Each of the two battery cells in a dropped rover needs a seat that keeps it from shifting and protects its soft pouch. Datum: the cell's middle, on the deck's upper face.

- Cell: pouch of 35 × 62 × 10 mm, the long side fore and aft, edges rounded to about 1.8 mm, leads at the front.
- A strap runs fore and aft over the cell and under the deck, and holds it down.
- Free room on the deck: 22.5 mm inward, 21.5 outward, 33.8 each to front and rear. Over the middle 40 mm, fore and aft, a notch ends the deck itself at 20 mm outward.
- The cell's top may lie at most 13 mm above the deck.
- Landing: the cell presses down with 130 N.
- With the strap open, the cell must lift straight out by hand.
- Needed: four a year.

A pouch cell dislikes hard edges, so its seat is soft all round: a foam block with a pocket to the cell's own outline, 35 × 62 mm with 1.8 mm corners. The pocket is open at the top and has no undercut, so the cell lifts straight out.

The block is 42 × 66 mm, which fits the room on all sides. At the notch its outer wall overhangs the deck by 1 mm; the cell, which ends at 17.5 mm, lies wholly over the deck. That gives walls of 3.5 mm at the sides and 2 mm at the ends. Under the cell lies a 2 mm floor, so the cell's top comes to 12 mm. In a landing the floor is pressed with 130 N / (35 × 62) = 0.06 MPa.

The walls are 8 mm high, and the front one 5. The cell stands above them all, so the strap, over a thin guard, bears on the cell and not on the foam.

A router cuts pocket, front wall and outline from sheet in one clamping. For four a year a cutting die wouldn't pay, nor would it make the pocket's floor. The pad is glued to the deck.

The part in FreeCAD (millimetres):

```python
"""Cell pad. A foam cradle that holds the pouch on all four sides; with the strap open, the cell lifts straight out"""

import FreeCAD as App
import Part
from FreeCAD import Vector

CORNER_R = 2
CELL_W = 35
CELL_L = 62
PAD_W, PAD_L, PAD_T, PAD_FLOOR, PAD_FRONT_T = 42, 66, 8, 2, 5
WINDOW_R = 1.8


def rounded_window(at, width, depth, height, radius):
    block = Part.makeBox(width, depth, height, at - Vector(width / 2, depth / 2, 0))
    uprights = [e for e in block.Edges if e.BoundBox.ZLength > height / 2]
    return block.makeFillet(radius, uprights)


pad = rounded_window(Vector(0, 0, 0), PAD_W, PAD_L, PAD_T, CORNER_R)
pad = pad.cut(rounded_window(Vector(0, 0, PAD_FLOOR), CELL_W, CELL_L, PAD_T, WINDOW_R))
front = Part.makeBox(
    PAD_W, PAD_L, PAD_T,
    Vector(-PAD_W / 2, WINDOW_R - CELL_L / 2 - PAD_L, PAD_FRONT_T),
)
pad = pad.cut(front).removeSplitter()

result = pad
Part.show(result)
```
